We need the pin that joins a gas cylinder's rod eye to a robot's link arm.

All depths are from the machined outer face of the arm's fork. The cheeks fill 0 to 28 mm and 76 to 104 mm, both bored 35 mm. The hole ends at 105 mm, with a 12 mm vent beyond. Between the cheeks sits a roller bearing, 35 mm bore and 36 wide, centred at 52 mm. A cover plate closes the outer face, so nothing may stand out of it.

The cylinder pulls with up to 42 kN when hot, and the arm swings through 135° all day. The pin must not turn or creep in the cheeks. A fitter has to draw it from the outer side, the only one he can reach. Quantity: 1,500 a year.

The pin is loaded in bending between the cheeks. With 42 kN spread over the bearing and carried at the cheeks' middles, the moment is 21 kN × 29 mm = 610 N m. On 35 mm diameter that is 145 MPa, and it returns with every swing, so I choose 42CrMo4 instead of plain steel.

It is a plain turned cylinder of 35.02 mm. The 0.02 press holds it still in both cheeks and in the bearing's inner ring, with no flat or cross-bolt to weaken it. A length of 104 mm fills both cheeks and leaves 1 mm at the floor, so the cover plate can close.

A pressed pin in a blind hole needs something to pull on. The outer end has an M16 thread, 28 deep, for a puller. The thread ends with the outer cheek. Its 14 mm drill hole runs about 8 mm further and costs under 3 % of the bending strength there.

CAD program (CadQuery, mm):

```python
"""Eye pin. Z runs outward from its inner end; the fork's outer face, from which the depths are measured, is at Z = 104."""

import cadquery as cq

LEAD = 0.5  # lead-in of turned edges
GRIP = 0.02  # added to the diameter of a pressed pin
PITCH = {3: 0.5, 4: 0.7, 5: 0.8, 6: 1, 8: 1.25, 10: 1.5, 12: 1.75, 16: 2}
CARBIDE_TIP = 0.18
EYE_PIN = (35, 104)


def tapped(z, d, depth):
    """A thread, and the tap drill's hole three pitches deeper."""
    pitch = PITCH[d]
    core, drill = round(d - pitch, 2), depth + 3 * pitch
    return (
        cq.Workplane("XZ", origin=(0, 0, z))
        .polyline([
            (0, -drill - CARBIDE_TIP * core),
            (core / 2, -drill),
            (core / 2, -depth),
            (d / 2, -depth),
            (d / 2, 0),
            (0, 0),
        ])
        .close()
        .revolve(360, (0, 0), (0, 1))
    )


pin = (
    cq.Workplane("XY")
    .circle((EYE_PIN[0] + GRIP) / 2)
    .extrude(EYE_PIN[1])
    .faces("<Z or >Z")
    .edges()
    .chamfer(LEAD)
)
pin = pin.cut(tapped(EYE_PIN[1], 16, 28))  # for a puller

result = pin
```
